A drum-handling arm turns without end on this spindle, which is fixed to the arm and runs in two bronze sleeves of 76.19 mm bore. From the front face of the arm's 12.7 mm back plate, a 19.05 mm spacer disc follows the plate, then a 9.53 mm sprocket that needs centring. The sleeves lie from 45 to 96 mm and from 181 to 232 mm. A thrust plate ends at 244 mm, and two M75 x 2 lock nuts, each 13 mm thick, set the end play behind it. A rotary union bolts to the rear end at 273 mm, with two M6 screws on a 60 mm circle. Two hoses pass through to it, their 16.5 mm nuts on 20 mm centres. The drum's 8.9 kN acts 493 mm ahead of the datum. We build 150 a year.

Bending governs. Where the journal starts, about 41 mm behind the datum, the moment is 8.9 kN x 533 mm = 4.75 kNm. A 76.05 mm journal with a 44.45 mm bore has a section modulus of 38,100 mm³, so the stress is 125 MPa. A 6 mm radius eases the step there. The bore passes the hose nuts, which span 36.5 mm.

The piece is turned from S355 hollow bar, which welds well. A 114.3 mm collar stands square against the back plate, and 10 mm of bevel on the 101.6 mm nose takes the front weld. An 88.9 mm register centres the sprocket and is turned true to the journal. The journal has 0.14 mm of play in the sleeves and a lead-in at its rear. A 4 mm relief where the nuts begin lets the thread finish cleanly.

The part in FreeCAD (millimetres):

```python
"""Spindle. Hollow for the clamp hoses. Its collar stands square on the back plate, and it is welded at both ends of its head; M75 x 2 at the rear."""

import math

import FreeCAD as App
import Part
from FreeCAD import Vector

RETAINER_T = 7.94
PLATE = 9.53
HEAVY = 12.7
DISC_T = 19.05
CHAMFER = 1.5
END_PLAY = 0.5
BACK_X = -54
WHEEL_X = BACK_X + HEAVY + DISC_T
THRUST_T = 3.18
HUB_X = WHEEL_X + PLATE + THRUST_T
HUB_L = 188
WASHER_X = HUB_X + HUB_L + END_PLAY + THRUST_T
NUT_X = WASHER_X + RETAINER_T
THREAD_D = 75
RELIEF_D = 72
RELIEF_W = 4
SPINDLE_END, SPINDLE_BORE, NOSE_D, COLLAR_D, REGISTER_D, JOURNAL_D = 219, 44.45, 101.6, 114.3, 88.9, 76.05
COLLAR_R, SHOULDER_R, JOURNAL_LEAD, WELD_BEVEL = 1.5, 6, 1.5, 10
SPINDLE_L, COLLAR_END, REGISTER_END, JOURNAL_END = (x - BACK_X for x in (SPINDLE_END, WHEEL_X - COLLAR_R, WHEEL_X + 3, NUT_X - 1.5))
UNION_BOLT_R = 30
UNION_THREAD = 13


def polyline(*points):
    return Part.makePolygon([Vector(r, 0, z) for r, z in points])


def corner_arc(r, z, radius):
    """Quarter arc in the inside corner between a shoulder at z and a cylinder of radius r."""
    m = radius * (1 - math.sqrt(0.5))
    return Part.Arc(
        Vector(r + radius, 0, z),
        Vector(r + m, 0, z + m),
        Vector(r, 0, z + radius),
    ).toShape()


profile = Part.Wire([
    polyline(
        (SPINDLE_BORE / 2, 0),
        (NOSE_D / 2 - WELD_BEVEL, 0),
        (NOSE_D / 2, WELD_BEVEL),
        (NOSE_D / 2, HEAVY),
        (COLLAR_D / 2, HEAVY),
        (COLLAR_D / 2, COLLAR_END),
        (REGISTER_D / 2 + COLLAR_R, COLLAR_END),
    ),
    corner_arc(REGISTER_D / 2, COLLAR_END, COLLAR_R),
    polyline(
        (REGISTER_D / 2, COLLAR_END + COLLAR_R),
        (REGISTER_D / 2, REGISTER_END),  # centres the sprocket
        (JOURNAL_D / 2 + SHOULDER_R, REGISTER_END),
    ),
    corner_arc(JOURNAL_D / 2, REGISTER_END, SHOULDER_R),
    polyline(
        (JOURNAL_D / 2, REGISTER_END + SHOULDER_R),
        (JOURNAL_D / 2, JOURNAL_END - JOURNAL_LEAD),
        (THREAD_D / 2, JOURNAL_END),
        (RELIEF_D / 2, JOURNAL_END),
        (RELIEF_D / 2, JOURNAL_END + RELIEF_W),
        (THREAD_D / 2, JOURNAL_END + RELIEF_W),
        (THREAD_D / 2, SPINDLE_L - CHAMFER),
        (THREAD_D / 2 - CHAMFER, SPINDLE_L),
        (SPINDLE_BORE / 2, SPINDLE_L),
        (SPINDLE_BORE / 2, 0),
    ),
])
part = Part.Face(profile).revolve(Vector(0, 0, 0), Vector(0, 0, 1), 360)

for d, depth in ((6, UNION_THREAD), (5, UNION_THREAD + 2)):
    for angle in (135, 315):
        a = math.radians(angle)
        union_bolt = Part.makeCylinder(
            d / 2,
            depth,
            Vector(UNION_BOLT_R * math.cos(a), UNION_BOLT_R * math.sin(a), SPINDLE_L - depth),
        )
        part = part.cut(union_bolt)

result = part
Part.show(result)
```
